- Shields the contact rails of a battery vehicle. A charging pole lowers its contacts onto them from straight above, so the top must stay open.
- Datum: middle of the support's top face; x along.
- Rail set: base 1,480 × 260 mm, 300 mm high, fixed by two M10 bolts at x = ±720 on the centre line, through this part into the support.
- Support below: a beam 150 mm wide along the whole length.
- Flat end plates close both ends.
- The sides must rise above the rails to keep off spray and stray contact.
- Rain falls in and must run out; salt air.
- 40 a year.

With the top open, this is a trough rather than a lid, and standing water is the main risk. I fold it from 3 mm 304 stainless, which rusts far less than mild steel; standing salt water can still pit it, so white paint goes over it. Two bends with a 5 mm inner radius make floor and sides from one blank, so there is no seam at the bottom.

Inside it is 407 mm wide, which leaves 73 mm beside the rail set for cables and cleaning. The sides are 350 mm high and end 47 mm above the rails. The length is 1,680 mm, 100 mm beyond the base at each end.

Two 12 mm holes pass the fixing bolts. Four 20 mm drains lie near the ends, one on each side at each end, 145 mm off the centre line. There they are clear of both the rail base above and the support beam below, so neither blocks them. Drains on one side only would leave about 7 mm of water along the far side if the vehicle leans 2% the other way. With drains on both sides about 1 mm stays, whichever way it leans.

The part in CadQuery (millimetres):

```python
"""Charging hood. Its origin is the brief's datum, but its length, the brief's x, lies along Z here, and Y points up."""

import cadquery as cq

SKIN = 3
BEND_R = 5  # inner radius
CHARGE_L = 1680
CHARGE_H = 350
CHARGE_W = 410  # between the middle lines of the sides
CHARGE_RAILS_L = 1400


def make_charging_hood():
    """Its drains lie on both sides, so that it empties whichever way the vehicle leans."""
    return (
        cq.Workplane("XY")
        .box(CHARGE_W + SKIN, CHARGE_H, CHARGE_L, centered=(True, False, True))
        .edges("|Z and <Y")
        .fillet(BEND_R + SKIN)
        .faces(">Y or <Z or >Z")
        .shell(-SKIN)
        # rail set's fixing holes
        .copyWorkplane(cq.Workplane("XZ"))
        .pushPoints([(0, -CHARGE_RAILS_L / 2 - 20), (0, CHARGE_RAILS_L / 2 + 20)])
        .circle(12 / 2)
        .cutBlind(-SKIN)
        # drains
        .copyWorkplane(cq.Workplane("XZ"))
        .rarray(2 * 145, CHARGE_L - 2 * 60, 2, 2)
        .circle(20 / 2)
        .cutBlind(-SKIN)
    )


result = make_charging_hood()
```
